The lift-off cover of an outdoor meter box is latched at its foot. This part is what the latch engages, 20,000 a year.

Datum: the cover's front face, the box's middle and the underside of the box floor.
- The floor is flat from 6.6 mm behind the datum face. Knockouts start 32 behind it.
- The latch tongue comes down ahead of the floor. It is 1.5 thick, lies 0.1 to 1.6 ahead of the cover's face, and spans from 9.8 left to 8.3 right of the middle. The latch stops when its finger tab, 3.1 to 7.1 ahead of the cover's face, lands on this part.
- The cover's foot has a notch 29 wide that straddles this part. The notch's roof is 0.2 above the floor's underside.
- With the latch shut, the cover's foot withstands a 150 N forward pull.
- The cover settles on this part, and is earthed through the notch's bare roof, the tongue and the floor.
- Rain and sun, no upkeep.

A flat plate is enough, because the tongue comes down at right angles to the floor. It is 1.6 galvanised steel, with slot and outline cut in one compound die, then spot welded under the floor and powder coated. The slot is masked, and so is a band of the top that runs right across the plate, from 2 mm ahead of the slot to 2 mm behind it. The cover's notch is wider than the plate and settles on that band, where paint left at the sides would hold it off, so bare metal earths the cover even when the tongue hangs free in the slot.

The plate is 28 wide, which leaves 0.5 a side in the cover's notch. It runs from 8 ahead of the cover's face to 25 behind it, so the finger tab lands on its front strip, 18.4 lies on flat floor for the welds and its end stays clear of the knockouts.

The slot is 22 x 4. The tongue has at least 1.1 at either end and 1.1 behind it, so it drops in without careful aiming.

The 150 N pull lands on the front strip, 5 x 1.6 over a span of 22. As a central load it gives 150 x 22 / 4 / 6.67 = 124 MPa with free ends, and half that with fixed ones. A proof pull should confirm it.

CAD program (build123d, mm):

```python
"""Keeper. X runs back from the cover's front face; the floor's underside is at Z = T."""

from build123d import *

T = 1.6
KEEPER_W, KEEPER_OUT, KEEPER_IN, KEEPER_R, KEEPER_SLOT, KEEPER_SLOT_X = 28, 8, 25, 2, (22, 4), -1

# The slot and a band right across the top, from 2 mm ahead of the slot to 2 mm behind it, stay bare of paint, and earth the cover
with BuildPart() as keeper:
    with BuildSketch():
        with Locations(((KEEPER_IN - KEEPER_OUT) / 2, 0)):
            RectangleRounded(KEEPER_IN + KEEPER_OUT, KEEPER_W, KEEPER_R)
        with Locations((KEEPER_SLOT_X, 0)):
            RectangleRounded(*KEEPER_SLOT, T / 2, rotation=90, mode=Mode.SUBTRACT)
    extrude(amount=T)

result = keeper.part
```
